A 2 kg cleaning robot drags a damp cloth under its tail. This part carries the cloth and must float, so that it takes little weight off the wheels. Datum: the floor under the robot's centre, x to the tail, in mm.

- Belly: z 12. Behind x 118 a recess with its ceiling at z 31.
- Ceiling slots, 6.8 long (x) and 4.6 wide, at x 124, y ±52, through 2.5 of plastic.
- Belly holes, 4.1 across, at x 88, y ±68, through 2.5.
- Spring: bore 7.2, wire 0.5, at x 125, y 0, pressing down from the recess. It should stay on this part when that is taken off.
- Cloth: 2.5 thick, at least 160 wide, held by five pairs of hook-and-loop tape, 16 x 45 and 1.3 thick together.
- Float: 1 down, 7 up.
- Room: the tyres end at x 47, the body at radius 147.
- Worst drag: 20 N, if the cloth snags.
- Removed by hand. 100,000 a year.

Hooks, pegs and plate come as one ABS moulding. The plate is 2 mm thick, 180 mm wide and 70 mm long, with its underside 3 mm off the floor; it meets the belly after 7 mm of rise. A curved rib 6 mm high stiffens its rear edge. Pockets 0.8 mm deep take up most of the tapes' thickness.

Drag goes into two 3.8 mm pegs in the belly holes. At 10 N each and up to 8 mm of lever, their roots see 80 / 5.4 = 15 MPa. The hooks have more play in their slots, so they only carry the part.

Each hook is 29.5 mm long from plate to barb and 2.8 mm thick. It must bend 1 mm to pass its slot, a strain of 1.5 x 2.8 x 1 / 29.5² = 0.5%, which ABS takes many times. Pressed toward each other from the tail, the hooks let go. Blades of the mould reach through the plate to form the barbs.

The spring sits on a spigot whose foot widens to 7.5 mm, so its first coil grips and stays.

CAD program (OpenSCAD, mm):

```openscad
// Mop carrier. Hangs by two hooks under the tail, and floats up and down on them and on two pegs, so that it takes little weight off the wheels.

$fn = 96;
FINE = 360;  // facets of the large radii
eps = 0.01;

LEFT = -1;
RIGHT = 1;
SIDES = [LEFT, RIGHT];
WALL = 2.5;
THIN = 2.0;
DRAFT = 1.0;
SHUT = 3;
THIN_COVE = THIN / 2;

function pair(x, y) = [[x, -y], [x, y]];
function lean(height, angle = DRAFT) = height * tan(angle);

RECESS = 31;
BELLY = 12;
FLOOR = BELLY + WALL;
PLATFORM = RECESS + WALL;
MOP_HOOKS = pair(124, 52);
MOP_R = 132;
MOP_SHIFT = 8;
MOP_X = 70;
MOP_Y = 90;
MOP_Z = 3;
CLOTH_T = 2.5;
MOP_PEGS = pair(88, 68);
MOP_PEG_D = 3.6;
MOP_SPRING_AT = [125, 0];
MOP_DROP = 1;
MOP_SPIGOT_D = 7.2;
COIL_GRIP = 0.3;  // the spring's bore is the spigot's size, and this is how much wider the spigot is at its foot
HOOK_W = 8.5;  // a hook's width at the plate's underside
BARB = PLATFORM + MOP_DROP;  // the height of a hook's barb
MOP_TAPES = concat([for (y = [-55, 0, 55]) [81, y]], pair(115, 26));
TAPE_L = 45;
TAPE_W = 16;
TAPE_T = 0.65;

plate = MOP_Z + THIN;

// The plate, narrowing toward its underside.
module mop_plate() {
    inset = lean(THIN, 35);
    r = 6;
    translate([0, 0, MOP_Z])
        intersection() {
            translate([MOP_SHIFT, 0, 0])
                cylinder(h = THIN, r1 = MOP_R - inset, r2 = MOP_R, $fn = FINE);
            hull()
                for (x = [MOP_X + r, 200 - r], y = [-MOP_Y + r, MOP_Y - r])
                    translate([x, y, 0])
                        cylinder(h = THIN, r1 = r - inset, r2 = r);
        }
}

// One side of a drafted rib, from the edge of the cove round its foot to its top.
function flank(height, r, steps = 12) =
    let (out = r * (1 / cos(DRAFT) - tan(DRAFT)))
    concat(
        [[out, -eps]],
        [for (i = [0:steps])
            let (a = 270 - i * (90 - DRAFT) / steps)
            [out + r * cos(a), r + r * sin(a)]],
        [[-lean(height), height]]
    );

// A rib's section between x0 and x1, with coves at its foot.
module rib_profile(x0, x1, height, r) {
    side = flank(height, r);
    polygon(concat(
        [for (p = side) [x1 + p[0], p[1]]],
        [for (i = [len(side) - 1:-1:0]) [x0 - side[i][0], side[i][1]]]
    ));
}

module rib() {
    translate([0, 0, plate])
        intersection() {
            translate([MOP_SHIFT, 0, 0])
                rotate_extrude($fn = FINE)
                    rib_profile(MOP_R - 3.2, MOP_R - 1.5, 6, THIN_COVE);
            translate([100, 0, 0])
                rotate([90, 0, 90])
                    linear_extrude(100)
                        rib_profile(-42, 42, 6, THIN_COVE);
        }
}

// A round post on the plate, narrowing upward.
module post(d, height, angle = DRAFT) {
    translate([0, 0, plate - eps])
        cylinder(h = height + eps, r1 = d / 2, r2 = d / 2 - lean(height, angle));
}

module spigot() {
    translate(MOP_SPRING_AT)
        difference() {
            union() {
                post(MOP_SPIGOT_D, 10);
                post(MOP_SPIGOT_D + COIL_GRIP, 1.5, 8);  // the spring's first coil is sprung over this cone
            }
            translate([0, 0, plate - 1])
                cylinder(h = 12, r1 = 2.1 - lean(1), r2 = 2.1 + lean(11));
        }
}

// A profile across a hook, from the middle of its slot outward, between the hook's tapering edges.
module hook_slice(side, profile) {
    low = MOP_Z - 1;
    high = BARB + 5;
    w0 = HOOK_W / 2 + lean(1, SHUT);
    w1 = HOOK_W / 2 - lean(high - MOP_Z, SHUT);
    translate(MOP_HOOKS[side == RIGHT ? 1 : 0])
        intersection() {
            rotate([90, 0, 90])
                linear_extrude(2 * HOOK_W, center = true)
                    polygon([for (p = profile) [side * p[0], p[1]]]);
            rotate([90, 0, 0])
                linear_extrude(20, center = true)
                    polygon([[-w0, low], [w0, low], [w1, high], [-w1, high]]);
        }
}

// The room from a hook's barb down through the plate.
module under_barb(side) {
    hook_slice(side, [
        [1.8, MOP_Z - eps], [1.8, plate], [2.1, BARB], [3.3, BARB],
        [3.3 + lean(BARB - MOP_Z + eps, SHUT), MOP_Z - eps]
    ]);
}

module hook(side) {
    hook_slice(side, [
        [-1, plate - eps], [1.8, plate - eps], [1.8, plate], [2.1, BARB], [3.3, BARB],
        [3.3, BARB + 0.7], [1.2, BARB + 4], [-0.5, BARB + 4], [-1, plate]
    ]);
}

difference() {
    mop_plate();
    for (at = MOP_TAPES)
        translate([at[0] - TAPE_W / 2 - 0.3, at[1] - TAPE_L / 2 - 0.3, MOP_Z - 1])
            cube([TAPE_W + 0.6, TAPE_L + 0.6, CLOTH_T + 2 * TAPE_T - MOP_Z + 1]);
    for (side = SIDES)
        under_barb(side);
}
rib();
for (at = MOP_PEGS)  // pegs take the drag, so that the hooks stay latched
    translate(at)
        post(MOP_PEG_D + 0.2, FLOOR + MOP_DROP + 1.5 - plate);
spigot();
for (side = SIDES)
    hook(side);
```
